A thin steel cover strip, 36.5 × 0.1 mm, climbs into a channel inside a moving slide, and this part holds it up where it curves over, sliding along its underside at up to 0.5 m/s without grease. It stands on a flat floor with a 2.5 mm hole through it for a fixing from below; over that hole the strip's underside is 6.4 mm above the floor, falls outwards at 18° and is curved to a radius of 47 mm, and a wall square to the travel rises 3.5 mm inwards of the hole. Each slide has two, so 3,000 a year.

Dry sliding on steel suits acetal, and 3,000 small identical pieces a year suit a mould. The crown has a radius of 20 mm, tighter than the strip's 47 mm, so it touches along one line over the fixing and its edges never scrape. These are rounded as well.

The foot is 14 × 7 mm. Its long side lies against the wall, which squares the shoe to the strip, so one screw is enough. That is a 2.2 mm tapping screw in a 1.7 mm pilot hole 5 mm deep, which stays closed at the top so that no metal can reach the strip.

Solid acetal of this size would sink at the crown. Two pockets beside the screw, 3.8 mm deep, leave walls of 1.8 mm at the foot. The sides have 1° of draft towards the crown.

CAD program (FreeCAD, mm):

```python
"""Strip shoe. Acetal shoe over which the strip enters the slide's channel. It stands on z = 0, about its screw."""

import math
import FreeCAD as App
import Part
from FreeCAD import Vector

DRAFT, MOULD_R = 1, 0.5
STRIP_Z = 44.2
ROOM_Y = 79
ROOM_FLOOR = 43.5
STRIP_T = 0.1
STRIP_LIFTED_Z, RAMP_Y, RAMP_RUN = 52.2, 68, 38
RAMP_RISE = STRIP_LIFTED_Z - STRIP_Z
RAMP_R = (RAMP_RUN**2 + RAMP_RISE**2) / (4 * RAMP_RISE)
SHOE_W, SHOE_L, SHOE_R, SHOE_WALL, SHOE_CORE_W, SHOE_CORE_H = 14, 7, 20, 1.8, 2.6, 3.8
SHOE_Y = ROOM_Y + SHOE_L / 2
SHOE_PILOT_D = 1.7
SHOE_PILOT_DEPTH = 5


def rounded_rectangle(width, length, radius, z):
    x, y = width / 2 - radius, length / 2 - radius
    corners = [(x, y), (-x, y), (-x, -y), (x, -y)]
    arcs = [
        Part.makeCircle(radius, Vector(cx, cy, z), Vector(0, 0, 1), 90 * i, 90 * (i + 1))
        for i, (cx, cy) in enumerate(corners)
    ]
    edges = []
    for i, arc in enumerate(arcs):
        following = arcs[(i + 1) % 4]
        edges += [arc, Part.makeLine(arc.Vertexes[-1].Point, following.Vertexes[0].Point)]
    return Part.Wire(edges)


def drafted_block(width, length, radius, height):
    inset = height * math.tan(math.radians(DRAFT))
    bottom = rounded_rectangle(width, length, radius, 0)
    top = rounded_rectangle(width - 2 * inset, length - 2 * inset, radius - inset, height)
    return Part.makeLoft([bottom, top], True, True)


inside = RAMP_R - STRIP_T / 2 - SHOE_R  # from the ramp's centre to the crown's, which touches the strip over the screw
lean = math.asin((SHOE_Y - RAMP_Y) / RAMP_R)
centre = (RAMP_Y + inside * math.sin(lean) - SHOE_Y, STRIP_LIFTED_Z - SHOE_R - inside * (1 - math.cos(lean)) - ROOM_FLOOR)

part = drafted_block(SHOE_W, SHOE_L, MOULD_R, STRIP_LIFTED_Z - ROOM_FLOOR)
part = part.common(Part.makeCylinder(SHOE_R, 2 * SHOE_W, Vector(-SHOE_W, *centre), Vector(1, 0, 0)))
crown = max(part.Faces, key=lambda f: f.CenterOfMass.z)
part = part.makeFillet(0.6 * MOULD_R, crown.Edges)

# cored out on both sides of the screw
core = drafted_block(SHOE_CORE_W, SHOE_L - 2 * SHOE_WALL, 2 * MOULD_R, SHOE_CORE_H)
for side in (-1, 1):
    part = part.cut(core.translated(Vector(side * (SHOE_W / 2 - SHOE_WALL - SHOE_CORE_W / 2), 0, 0)))
part = part.cut(Part.makeCylinder(SHOE_PILOT_D / 2, SHOE_PILOT_DEPTH))

result = part
Part.show(result)
```
